- Guides the pull cord past the outer joint of a prosthetic finger, so that the cord bends the joint with a steady 3.5 mm lever from 0 to 90°.
- Cord: 0.8 mm polyethylene braid, arriving and leaving on the palm side. It should not bend to a curve less than 8 of its diameters across, measured at the cord's middle.
- Runs free on two bronze journals, 3.96 mm in diameter, on the joint axis.
- Sits between two cheeks 2.3 mm apart; 7.5 mm of radius is free around the axis.
- Cord pull: 30 to 60 N in work, 310 N when the finger is forced open.
- Slow, intermittent turning, dry room.
- Quantity: 100 a year.

A cord on the palm side would lift off the pulley as the joint bends and lose its lever. It therefore takes a full turn round the pulley with the joint straight, and the groove is 1.6 mm wide so that the two strands lie side by side.

The groove's floor is 6.2 mm across and puts the cord's middle at 3.5 mm, a curve nearly 9 cord diameters across. With a 4 mm bore, 1.1 mm of metal remains under the groove. A full turn squeezes the ring with the whole pull: 310 N on 3.1 mm² is about 100 MPa. Acetal would yield at that; stainless 303 bears it.

The rim is 8.6 mm across, and the 2.2 mm width leaves 0.1 mm of play between the cheeks. Groove and bore are turned in one chucking, so they run true.

CAD program (build123d, mm):

```python
"""Outer pulley."""

from build123d import *

PULLEY_GAP = 2.3
BUSH_D = 4
TENDON_D = 0.8
OUTER_PULLEY = (3.5, 1.6, 4.3)
PULLEY_W = PULLEY_GAP - 0.1


def outline(*corners):
    """A sketch through corners x, y, with a radius as a third number where one is rounded."""
    points = [corner[:2] for corner in corners]
    if sum(a[0] * b[1] - a[1] * b[0] for a, b in zip(points, points[1:] + points[:1])) < 0:
        points.reverse()
    with BuildSketch() as shape:
        Polygon(*points, align=None)
        for x, y, radius in (corner for corner in corners if len(corner) == 3):
            fillet(shape.vertices().sort_by_distance((x, y, 0))[0], radius)
    return shape.sketch


def oblong(x0, x1, y0, y1, radius=0):
    return outline(*[(x, y, radius) if radius else (x, y) for x, y in ((x0, y0), (x1, y0), (x1, y1), (x0, y1))])


def pulley(radius, groove, rim, bore=BUSH_D):
    with BuildPart() as wheel:
        Cylinder(rim, PULLEY_W)
        revolve(Plane.XZ * oblong(radius - TENDON_D / 2, radius + 1, -groove / 2, groove / 2), Axis.Z, mode=Mode.SUBTRACT)
        Hole(bore / 2)
    return wheel.part


result = pulley(*OUTER_PULLEY)
```
